- One-way flap over the water inlet of a dirt basket: it opens when the pumps run and keeps the dirt in when they stop.
- Datum: the line of three fixing screws, y 0, on the flat top of the inlet's collar.
- Inlet: 150 mm long (x ±75), from y 7.5 to 29.5. The flat round it is about 5 mm wide at the far edge and the ends.
- Screws at x −60, 0 and 60, each inside a round spacer 4.8 mm across and 1.25 mm high.
- A steel bar, 8 mm wide, is screwed down on the spacers and clamps the flap.
- About 0.02 bar is available to lift it; it should swing to 60°.
- Chlorinated water, grit and leaves.
- 30,000 a year.

With so little pressure, the flap bends instead of turning on a hinge, so there is no pin for grit to jam. Silicone sheet stays soft in chlorinated water and sinks, so it falls shut by itself. A flat strip needs only a cutting die.

It measures 166 × 43 mm. That laps the inlet by 8 mm at each end and 8.5 mm at the far edge, past the whole width of the flat, so it still covers if it lies a little askew.

The sheet is 1.5 mm thick and the spacers 1.25 mm high, so the bar squeezes it by a quarter of a millimetre, however hard the screws are driven. Three 4.8 mm holes fit round the spacers and place it. They lie 5 mm from the near edge, which leaves rubber under the full width of the bar.

CAD program (FreeCAD, mm):

```python
"""Inlet flap."""

import FreeCAD as App
import Part
from FreeCAD import Vector

FLAP = (166, 43)
FLAP_T = 1.5
FLAP_SCREWS = (-60, 0, 60)
FLAP_EDGE = 5
FLAP_SPACER_D = 4.8
wide = FLAP[1]
edge = FLAP_EDGE
thick = FLAP_T
hole = FLAP_SPACER_D

strip = Part.makeBox(FLAP[0], wide, thick, Vector(-FLAP[0] / 2, -edge, 0))
corners = [e for e in strip.Edges if e.BoundBox.ZLength > thick / 2]
strip = strip.makeFillet(2, corners)
for x in FLAP_SCREWS:
    strip = strip.cut(Part.makeCylinder(hole / 2, thick + 2, Vector(x, 0, -1)))

result = strip
Part.show(result)
```
